Two short supports carry a surgeon's arm rest above a steel crossbar. The datum is the middle of the support's foot on the bar's flat top, with x outward along the bar and z up.

- The flat top is about 35 mm wide across the bar; the foot's middle lies 20 mm from its rear edge.
- The upper end meets the underside of a level steel plate, 100 mm along x and 30 mm across. The plate's middle is at x = 16, z = 52.2.
- The worst lean puts 400 N down on one support, and 40 N m that tilts the rest about the bar's length.
- It is in plain view, and is wiped with disinfectant.
- 200 a year.

The two ends are offset by 16 mm over a height of 52.2 mm, so a straight piece has to lean by 17°. Stock rectangular steel tube, 40 × 20 mm with a 1.5 mm wall and corners of about R3, is sawn at that angle at both ends. It then sits level on the bar and under the plate, ready for welding to both, and needs no bend.

The broad side runs along the bar. Across it the tube takes only 20 mm of the bar's flat top and 20 mm of the 30 mm plate, so there is at least 5 mm for a weld on each side.

The hard load is the tilting moment, which bends the tube across its thin side. The section modulus there is about 1100 mm³: 40 000 / 1100 = 36 MPa, under a sixth of the steel's yield. The R3 corners leave no sharp edges to wipe.

A slimmer tube of 44 × 16 mm with R6 corners would leave more room for the welds, but it is not a stock tube, and the 12 m or so used in a year would not pay for rolls to form it. It would also be weaker: with the same wall its section modulus is 833 mm³, which raises the stress to 48 MPa.

The model, in build123d:

```python
"""Rest post, drawn with the tube upright along Z and its ends aslant.

The origin is the foot's middle; turned by POST_LEAN about +Y, the post stands as it does on the bar.
"""

from build123d import *

ON = (Align.CENTER, Align.CENTER, Align.MIN)
COLUMN_Z = 202
RAISED = 148
INNER_L = 244
FOOT_PLATE_T, PLATE_T, PLATE_GAP = 4.76, 6.35, 6
OUTER_Z = COLUMN_Z + FOOT_PLATE_T
MIDDLE_Z = OUTER_Z + PLATE_GAP + PLATE_T + RAISED / 2
INNER_Z = MIDDLE_Z + PLATE_T + RAISED / 2
TOP_Z = INNER_Z + INNER_L
BAR_Z = TOP_Z + PLATE_T + 417
BAR_H = 90
REST_Z = BAR_Z + 102
POST_LEAN = 17
POST_SECTION = (40, 20)  # stock tube
POST_WALL = 1.5
POST_R = 3
SADDLE = (100, 30, 4.76)
POST_H = REST_Z - SADDLE[2] - BAR_Z - BAR_H / 2

with BuildPart() as part:
    with BuildSketch(Plane.XY.offset(-POST_H)):
        RectangleRounded(*POST_SECTION, POST_R)
        RectangleRounded(POST_SECTION[0] - 2 * POST_WALL, POST_SECTION[1] - 2 * POST_WALL, POST_R - POST_WALL, mode=Mode.SUBTRACT)
    extrude(amount=3 * POST_H)
    with Locations(Rot(0, -POST_LEAN, 0)):
        Box(4 * POST_H, POST_H, POST_H, align=ON, mode=Mode.INTERSECT)

result = part.part
```
